We need the body of a spring balancer that helps a robot's lower arm carry its weight. Two nested compression springs work inside it. The outer one measures 220 mm outside and grows by about 3 mm when squeezed. A piston of 218 mm travels 331 mm along the axis and must never touch the body.

Take the seat of the closing disc as zero. The ring that carries the removable cover seats at 724 mm, on the same axis. Disc and ring are mild steel, are turned to suit your diameters, and stay on for good. The springs push on the cover while the disc is held, so the body is pulled along its axis with 5.5 to 13.8 kN at every arm stroke.

The flat side of the arm passes 137 mm from the axis. The hall is dusty, and passing goods may knock the balancer. We build 500 a year.

The body has to clear the springs, stay off the arm and carry the springs' pull. A plain round tube does all three, so I saw it from S235 tube, which welds readily to the disc and the ring. It is painted after welding.

The outside is 260 mm, which leaves 7 mm to the arm's side. The common sizes of S235 tube are 244.5 and 273 mm, so this one is made to order: 500 a year take 362 m, nearly 14 tonnes. Plate of 6 mm, rolled and welded, with the seam ground flush, would do as well. With a 6 mm wall the bore is 248. That leaves about 12 mm all round the squeezed outer spring and 15 round the piston, so neither should rub and the bore needs no machining.

The pull hardly matters: 13,800 N over π x 254 x 6 = 4,790 mm² is 2.9 MPa. The wall is there for the welds and for knocks.

The length is 724 mm, cut square at both ends, because the ends seat the disc and the ring and so set the springs' room. There are no holes or threads; those belong in the thicker end pieces.

The model, in CadQuery:

```python
"""Can tube. z runs along its axis from the pin on the arm: the closing disc's seat, the brief's zero, lies at z = 106, and the ring's at z = 830."""

import cadquery as cq

CAN_D, CAN_WALL, CAN_START, CAN_END = 260, 6, 92, 872
CAN_DISC = 14
CAN_RING = 26
CAN_COVER = 16
CAN_BORE = CAN_D - 2 * CAN_WALL
CAN_TUBE = (CAN_START + CAN_DISC, CAN_END - CAN_COVER - CAN_RING)

result = (
    cq.Workplane("XY")
    .workplane(offset=CAN_TUBE[0])
    .circle(CAN_D / 2)
    .circle(CAN_BORE / 2)
    .extrude(CAN_TUBE[1] - CAN_TUBE[0])
)
```
